A nip roller presses foil against a driven rubber roller, and must press alike at both ends although a swinging arm holds it from the rear only. Measured forward from the arm's front face, the roller's bearings sit on a tube with a bore of 22 from 4 to 304, which must be free to tilt by 0.3° every way about its middle, at 154, where it has a 6.3 cross hole for a 6 mm pin; the arm itself has a 22 bore, 15 deep. The nip presses with 145 N, foil wrapped round the roller can add 194 N, and 40 axles are needed a year.

An axle held at one end always bends, so the tube is carried at one short place, where it can rock. That is a land of 21.94, 8 long, at mid face. Its play of 0.06 in the 22 bore allows 0.06 / 8 = 0.43° of tilt. Elsewhere the axle is 20, 1 clear all round, which allows 1 / 150 = 0.38°. Under 339 N the axle slopes there by 339 × 154² / (2 × 210,000 × 7854) = 0.0024, or 0.14°, and the roller still lies flat.

The pin's hole goes through the land, where the bending moment is nil; the pin only keeps the tube from turning and sliding.

The axle is turned from C45 and nickel plated, with a centre hole in the free end to support it on the lathe. A spigot of 22.04 is pressed into the arm up to a collar of 26. Just before the collar the stress is 339 × 151 / 785 = 65 MPa.

CAD program (FreeCAD, mm):

```python
"""Nip axle. z points to the rear, and the arm's front face is z = -18. It is pressed into the arm up to its collar; the short land bears the tube, which rocks on it."""

import math

import FreeCAD as App
import Part
from FreeCAD import Vector

CENTRE_HOLE = (2.5, 5.3, 5)  # DIN 332 A: pilot, mouth, depth
SLIP = 0.02
TIGHT = 0.04
DOWEL = 6
WEB_Y = -172
FACE = 300
FACE_Y = WEB_Y - FACE / 2
NIP_AXLE, NIP_ROOT = 20, FACE_Y + FACE + 4
ROCKER_LAND = (21.94, 8)
NIP_SEAT = 22
NIP_COLLAR = (26, 3)
BUSH_FLANGE = 3
EDGE = 0.5

pilot, mouth, depth = CENTRE_HOLE
(land_d, land_l), (collar_d, collar_l) = ROCKER_LAND, NIP_COLLAR
axle_r, land_r, collar_r = NIP_AXLE / 2, land_d / 2, collar_d / 2
seat_r = (NIP_SEAT + TIGHT) / 2

# Half section about z: (radius, z)
profile = [
    # centre hole
    (0, FACE_Y + depth + 0.3 * pilot),
    (pilot / 2, FACE_Y + depth),
    (pilot / 2, FACE_Y + (mouth - pilot) / 2 / math.tan(math.radians(30))),
    (mouth / 2, FACE_Y),
    # axle and rocker land
    (axle_r - EDGE, FACE_Y),
    (axle_r, FACE_Y + EDGE),
    (axle_r, WEB_Y - land_l / 2),
    (land_r, WEB_Y - land_l / 2),
    (land_r, WEB_Y + land_l / 2),
    (axle_r, WEB_Y + land_l / 2),
    # collar
    (axle_r, NIP_ROOT - collar_l),
    (collar_r - EDGE, NIP_ROOT - collar_l),
    (collar_r, NIP_ROOT - collar_l + EDGE),
    (collar_r, NIP_ROOT - EDGE),
    (collar_r - EDGE, NIP_ROOT),
    # seat in the arm
    (seat_r, NIP_ROOT),
    (seat_r, -BUSH_FLANGE - EDGE),
    (seat_r - EDGE, -BUSH_FLANGE),
    (0, -BUSH_FLANGE),
]
points = [Vector(r, 0, z) for r, z in profile]
section = Part.Face(Part.makePolygon(points + points[:1]))
axle = section.revolve(Vector(0, 0, 0), Vector(0, 0, 1), 360)

dowel_hole = Part.makeCylinder((DOWEL - SLIP) / 2, 2 * land_d, Vector(-land_d, 0, WEB_Y), Vector(1, 0, 0))  # reamed

result = axle.cut(dowel_hole)
Part.show(result)
```
